This is the left long member of a self-driving platform cart: it joins two aluminium corner posts, 63.5 mm square and 1,073 mm apart between faces, and carries half of a 225 kg load between axles 885 mm apart. Measured from its mid-length, rearward positive, and up from the floor, two fork tubes 158.75 mm wide and 66.675 mm high pass through it at -258 and +258 mm with their undersides at 244.9 mm, while cross beams meet its inner face at -480, 0, +125 and +480 mm and end level with the deck's underside at 321.1 mm. A cable socket with a 12.6 mm neck and four M3 screws on an 18 mm square sits on its outer face at -516 mm, 271 mm up, and the lead, with a 9.5 x 5 mm plug, leaves downward, beside a light strip 14 mm wide that is glued under the rail, 3 mm in from its outer face; the shop needs 100 a year for dusty halls.

The rail must be a deep beam that two tubes can pass through. I saw it from 6061-T6 box section, 38.1 x 82.55 mm with 3 mm walls, which welds to posts, tubes and beams.

Two windows of 160.55 x 67.875 mm go through both walls, 1.8 and 1.2 mm larger than the tubes to allow for extrusion tolerance. They leave strips 6.35 mm high below and 8.3 mm above. The load's bending moment, 1,104 N x 885/8 = 122 N m, puts only 12 MPa in the strips. The 370 N of shear would bend them to some 200 MPa if the windows stood open, so the tubes are welded in to stiffen them.

The tubes all but divide the closed rail into three chambers, and each has a 5 mm vent in the inner wall. The socket gets a 13 mm hole with four M3 threads round it. A second 13 mm hole in the underside lets out the lead with its plug on.

The part in build123d (millimetres):

```python
"""Left rail.

The origin is the middle of the tube, 279.8 mm above the floor; x points outward, y to the rear and z up.
UNDER, TOP, FRAME_Z and PLUG_Z are heights above the floor; RAIL_X and OUTLET_X are measured from the cart's centre line.
"""

from build123d import *

PAD_T = 15.88
CASTOR_H = 229
LENGTH, WIDTH = 1200, 730
WALL, TUBE_R, VENT = 3, 4, 5
POST = 63.5
RAIL_INSET = 3
RAIL_H, RAIL_W = 82.55, 38.1
BEAM_H = 76.2
POCKET_W = 158.75
POCKET_H = 66.675
POCKET_R = 6
POCKET_Y = 258
POCKET_PLAY = (1.8, 1.2)  # across and above: the tolerance of the extrusion
UNDER = CASTOR_H + PAD_T
TOP = UNDER + BEAM_H
FRAME_Z = TOP - RAIL_H / 2
RAIL_WINDOW = (POCKET_W + POCKET_PLAY[0], POCKET_H + POCKET_PLAY[1])
RAIL_WINDOW_Z = UNDER + RAIL_WINDOW[1] / 2 - FRAME_Z
RAIL_X = WIDTH / 2 - RAIL_INSET
RAIL_L = LENGTH - 2 * POST
RAIL_VENTS = (-400, -90, 400)
PLUG_Y, PLUG_Z, PLUG_SCREWS = -516, 271, 18
LEAD_HOLE, OUTLET_X = 13, 336.5  # the mast socket's lead leaves through the rail's underside, clear of the welds and the light strip
X, Y, Z = Vector(1, 0, 0), Vector(0, 1, 0), Vector(0, 0, 1)
BOTH = (1, -1)


def at(origin, z=Z, x=None):
    """A place whose z axis points along z."""
    return Location(Plane(origin, x_dir=x or (Y if abs(z.X) > 0.9 else X), z_dir=z))


def box_tube(w, h, plane, r=TUBE_R, wall=WALL):
    with BuildSketch(plane) as tube:
        RectangleRounded(w, h, r)
        if r > wall:
            RectangleRounded(w - 2 * wall, h - 2 * wall, r - wall, mode=Mode.SUBTRACT)
        else:
            Rectangle(w - 2 * wall, h - 2 * wall, mode=Mode.SUBTRACT)
    return tube.sketch


def make_right_rail():  # the plain rail, without the holes for the socket and its lead
    with BuildPart() as rail:
        extrude(box_tube(RAIL_W, RAIL_H, Plane.XZ), RAIL_L / 2, both=True)
        with BuildSketch(Plane.YZ):  # the fork pockets lie on the sills of these windows
            with Locations(*[(s * POCKET_Y, RAIL_WINDOW_Z) for s in BOTH]):
                RectangleRounded(*RAIL_WINDOW, POCKET_R)
        extrude(amount=RAIL_W, both=True, mode=Mode.SUBTRACT)
        with Locations(*[at((-RAIL_W / 2, y, 0), -X) for y in RAIL_VENTS]):
            Hole(VENT / 2, 2 * WALL)
    return rail.part


with BuildPart() as rail:
    add(make_right_rail())
    with Locations(at((RAIL_W / 2, PLUG_Y, PLUG_Z - FRAME_Z), X)):  # socket of the mast cable
        Hole(LEAD_HOLE / 2, 2 * WALL)
        with GridLocations(PLUG_SCREWS, PLUG_SCREWS, 2, 2):
            Hole(3 / 2, 2 * WALL)
    with Locations(at((OUTLET_X - RAIL_X + RAIL_W / 2, PLUG_Y, -RAIL_H / 2), -Z)):
        Hole(LEAD_HOLE / 2, 2 * WALL)

result = rail.part
```
